One shaft carries the gear and both cranks of a walking toy, and pupils assemble it by hand. Measured from the middle of the gear's teeth, the gear's 3.05 mm bore runs from −0.8 to +3.7 mm and opens to 4 mm up to +4.5 mm; a nut and a washer of 3.2 mm bore ride loose beside it on the negative side, plain 3.2 mm bearings lie at ±16.5 mm, and the cranks fill 25.5 to 30.5 mm at each end, with ribbed hexagon sockets 2.55 mm across flats and 3.5 mm deep, then a 2.1 mm round bore. A stall brings 88 mN·m through the gear to one crank and 11 N across that crank's middle; the cranks must stand exactly opposite, in dry rooms, on 5,000 shafts a year.

Torque has to pass from a plastic gear to plastic cranks without slip, so the shaft carries form at all three places. I make it from 3 mm C10C wire, cold headed and then plated. Heading gives the collar and hexagons without cutting.

A straight knurl, 3.1 mm in mean diameter and 4 mm long, bites into the gear's bore, and a 3.8 mm collar stops the gear. The gear comes on from the other end over plain rod, so it never passes a knurl.

Each end has a hexagon 2.5 mm across flats and 3.5 mm long. The two are in line, so the cranks can stand exactly half a turn apart. But a hexagon takes a crank in six positions, so the pupil must push the second crank on pointing away from the first; the next position is 60° off and plain to see. Beyond them, 2.2 mm pilots grip in the cranks' round bores. The length of 61 mm ends flush with the cranks.

At a stall the overhang gives 11 × 11.5 = 127 N·mm at the bearing, or about 48 MPa, and 56 MPa with the torque added, which is low for this steel.

CAD program (build123d, mm):

```python
"""Axle."""

from build123d import *

WHEEL_T = 1.6
HUB_L = 3.7
AXLE_D, AXLE_L = 3, 61
KNURL_D = 3.1
KNURL_L = 4
COLLAR_D, COLLAR_L = 3.8, 0.8  # the wheel's stop, sunk in the end of its hub
HEX_AF = 2.5
HEX_L = 3.5
PILOT_D = 2.2  # the axle's round tips, on which the cranks hold
LEAD_IN = 0.3  # chamfer on the axle's two ends
CAM_T = 5  # thickness of the cranks
SHOULDER_Z, COLLAR_Z = AXLE_L / 2 - CAM_T, WHEEL_T / 2 + HUB_L - COLLAR_L  # along the axle, from its middle
ON_BASE = (Align.CENTER, Align.CENTER, Align.MIN)
HANGING = (Align.CENTER, Align.CENTER, Align.MAX)

with BuildPart() as axle:  # z = 0 in the middle of the wheel's teeth
    Cylinder(PILOT_D / 2, AXLE_L)
    chamfer(axle.edges().filter_by(GeomType.CIRCLE), LEAD_IN)
    with BuildSketch():
        RegularPolygon(HEX_AF / 2, 6, major_radius=False)
    extrude(amount=SHOULDER_Z + HEX_L, both=True)
    Cylinder(AXLE_D / 2, 2 * SHOULDER_Z)
    with Locations((0, 0, COLLAR_Z)):
        Cylinder(KNURL_D / 2, KNURL_L, align=HANGING)
        Cylinder(COLLAR_D / 2, COLLAR_L, align=ON_BASE)

result = axle.part
```
